Elbows and knees of a small humanoid robot use this bracket. It grips an actuator's two turning discs and carries the next limb piece.

Datum: middle of the actuator's axis; z along the axis, x toward the next piece.

- Discs: Ø20, outer faces 51.1 apart, each with four screw pilots on a Ø14 circle, along and across x. The centre screws, heads up to Ø7, must stay in reach.
- Actuator case: 37 long in z, 20.14 wide; it reaches 10 from the axis at its head and 30 at its tail. The tail stays within 100° of pointing straight away from the next piece. A plug and lead leave the head end.
- Next piece: a flat web at x 21.5 with a Ø10 opening and Ø2.6 holes at y ±4, z ±8, joined for good.
- A plug of 7.8 × 4.5 passes through the opening.
- Stall torque 1.67 N m.
- 8,000 a year.

At 8,000 a year a progressive die pays, so the yoke is a stamped U in 1.5 mm 5052-H32. The cheeks stand 51.5 mm apart inside. That is 0.2 mm of play a side for coat and bends, and the screws draw it shut. Their ends are round about the axis, with an 8 mm hole over each centre screw.

The web's inner face is 20 mm from the axis, which leaves 10 mm at the case's head for plug and lead. A flat web would twist when one disc drives one cheek, so a lip runs along each side. The lips are 5 mm high; with the case swung to 100° its flank passes them by 4.4 mm.

Two 2.5 mm rivets on a diagonal join the webs. If the further one took the whole stall torque, it would pull with 1.67 N m / 11.5 mm = 145 N, 30 MPa in its shank. The mating face is masked from the powder coat, so that the rivets clamp metal on metal.

The model, in build123d:

```python
"""Yoke. Elbow and knee. It is riveted to a servo mount; the two webs meet bare, masked against the coat."""

import math
from build123d import *

PLATE = 2  # torso plates and ties, which are tapped M2
SHEET = 1.5  # brackets, deck and feet
SKIN = 1.2  # covers, head and hands
M2_CLEAR = 2.3
FORK_PLAY = 0.2  # on each side of a servo in its bracket, for the coat and the bends; the screws draw it shut
SERVO_TAIL = 30
HORN_FACE = 51.1 / 2
HORN_PCD = 14
CHEEK = 21
HORN_FORK = HORN_FACE + FORK_PLAY
ACCESS_D = 8
SHOULDER_REACH, YOKE_REACH = 22.5, 21.5  # from the axis to the outside of the web
PLUG_WAY = (10, 5)  # the notch in a mount's lip, and the gap between its web and the servo's tail: a PH plug (7.8 x 4.5) passes
MOUNT_REACH = SERVO_TAIL + PLUG_WAY[1] + SHEET
WEB_HOLES = [(0, -14), (0, 14)]
LEAD_EYE_D, WEB_RIVET_AT = 10, (4, 8)  # a plug passes the eye, and the rivets keep 1.5 diameters from it
WEB_RIVET_HOLE_D = 2.6
YOKE_LIP, YOKE_LIP_HALF = 5, 23.2


def tan(angle):
    return math.tan(math.radians(angle))


class Outline(BaseSketchObject):
    """A closed outline through corners (x, y), or (x, y, radius) where they are rounded."""

    def __init__(self, *corners, mode=Mode.ADD):
        if sum(a[0] * b[1] - b[0] * a[1] for a, b in zip(corners, corners[1:] + corners[:1])) < 0:
            corners = corners[::-1]
        face = Face(Wire.make_polygon([c[:2] for c in corners]))
        for x, y, radius in (c for c in corners if len(c) == 3):
            face = face.fillet_2d(radius, [face.vertices().sort_by_distance((x, y, 0))[0]])
        super().__init__(face, 0, None, mode)


def both(*corners):
    """Half an outline and its mirror image in the y axis."""
    return [*corners, *[(-c[0], *c[1:]) for c in corners[::-1] if c[0]]]


def setback(angle, t):
    """From a bend's sharp corner to where its radius begins, on the outside of the bend or, if the angle is negative, the inside."""
    return (2 * t if angle > 0 else t) * tan(abs(angle) / 2)


def fold(wall, at, heading, span, angle, t):
    """Adds a bend to the wall that stands on the plane `wall`. The sharp corner passes through `at`; the wall runs into it along `heading`.
    Gives the flange's plane: origin on the corner, x along the bend (as `span`), y away from it."""
    corner = wall.location * Pos(*at) * Rot(0, 0, heading - 90)
    start = corner * Pos(0, -setback(angle, t), 0)
    section = Face(Wire.make_polygon([(span[0], 0, 0), (span[1], 0, 0), (span[1], 0, t), (span[0], 0, t)]))
    axis = Axis((0, 0, 2 * t), (1, 0, 0)) if angle > 0 else Axis((0, 0, -t), (-1, 0, 0))
    add(Solid.revolve(section, abs(angle), axis).moved(start))
    return Plane(corner * Rot(angle, 0, 0))


def either(half):
    return -half, half


def horn_holes(turn=0):
    return PolarLocations(HORN_PCD / 2, 4, turn)


PLATE_BEND, BEND, THIN_BEND = (setback(90, t) for t in (PLATE, SHEET, SKIN))


def horn_cheek(plane, reach):
    """A round-ended cheek that takes a horn; its axis lies `reach` from the corner."""
    with BuildSketch(plane) as cheek:
        Outline(*both((CHEEK / 2, BEND), (CHEEK / 2, reach)))
        with Locations((0, reach)):
            Circle(CHEEK / 2)
            Circle(ACCESS_D / 2, mode=Mode.SUBTRACT)
            with horn_holes():
                Circle(M2_CLEAR / 2, mode=Mode.SUBTRACT)
    return cheek.sketch


def bracket_web(plane, half, lip_half, lip_high, eye_d, holes, hole_d, notch=0):
    """The web of a yoke or mount: an eye in its middle, four holes round that, one toward each end, and a lip along each side.
    A `notch` parts one lip beside the eye."""
    lips = [(1, (-lip_half, -notch / 2)), (1, (notch / 2, lip_half))] if notch else [(1, either(lip_half))]
    with BuildPart() as web:
        with BuildSketch(plane):
            Rectangle(CHEEK - 2 * BEND, 2 * (half - BEND))
            Circle(eye_d / 2, mode=Mode.SUBTRACT)
            with Locations(*holes):
                Circle(hole_d / 2, mode=Mode.SUBTRACT)
            with Locations(*WEB_HOLES):
                Circle(M2_CLEAR / 2, mode=Mode.SUBTRACT)
        extrude(amount=SHEET)
        for way, (start, end) in [*lips, (-1, either(lip_half))]:
            with BuildSketch(fold(plane, (way * CHEEK / 2, 0), 90 - way * 90, (start, end), 90, SHEET)):
                Outline((start, BEND), (end, BEND), (end, lip_high, 1), (start, lip_high, 1))
            extrude(amount=SHEET)
    return web.part


YOKE_WEB, SHOULDER_WEB, MOUNT_WEB = (Plane((reach, 0, 0), (0, -1, 0), (-1, 0, 0)) for reach in (YOKE_REACH, SHOULDER_REACH, MOUNT_REACH))
RIVET_HOLES = [(x, y) for x in either(WEB_RIVET_AT[0]) for y in either(WEB_RIVET_AT[1])]
plane = YOKE_WEB
eye_d = LEAD_EYE_D
holes = RIVET_HOLES
hole_d = WEB_RIVET_HOLE_D

half = HORN_FORK + SHEET
web = bracket_web(plane, half, YOKE_LIP_HALF, YOKE_LIP, eye_d, holes, hole_d)
with BuildPart() as yoke:
    add(web)
    for way in (1, -1):
        cheek = fold(plane, (0, way * half), way * 90, either(CHEEK / 2), 90, SHEET)
        extrude(horn_cheek(cheek, plane.origin.X), SHEET)

result = yoke.part
```
